A swinging gate carries a leg exoskeleton behind a treadmill. I need the piece that ends its swing when it shuts.

- It stands on the flat rear face of a painted mild-steel column, 120 mm wide.
- The shut gate's upright must come to rest with its front face 75 mm behind that face and parallel to it. The upright is centred on the column.
- The upright is a 40 mm wide box section with 6 mm corners, so only its middle 28 mm is flat.
- A walking patient can push the gate forward with 610 N, 700 mm from its hinge. The stop is 1,280 mm from the hinge, so it takes about 335 N along its length, besides knocks when the gate is swung shut.

Indoors, wiped clean. 60 a year. It is never adjusted.

A plain post between two parallel faces does this job, so I saw it from 20 mm round bar, 75 mm long, with square ends. Mild steel welds straight to the column and takes the same paint.

The length is the whole function: it sets where the gate stops. The diameter follows from the upright. On its 28 mm flat, a 20 mm end leaves 4 mm on either side, so the gate never lands on a rounded corner, even if the stop is welded a few millimetres off.

Strength does not decide anything: 335 N on 314 mm² is about 1 MPa. The thickness serves against knocks from the side, and gives the weld a 63 mm run round the foot. There is no thread or buffer, since nothing here has to be set.

The part in CadQuery (millimetres):

```python
"""Gate stop."""

import cadquery as cq

COLUMN_X = -1115
COLUMN = (200, 120)
GATE_FACE = -1290

COLUMN_REAR = COLUMN_X - COLUMN[0] / 2

stop = cq.Workplane("XY").circle(20 / 2).extrude(COLUMN_REAR - GATE_FACE)

result = stop
```
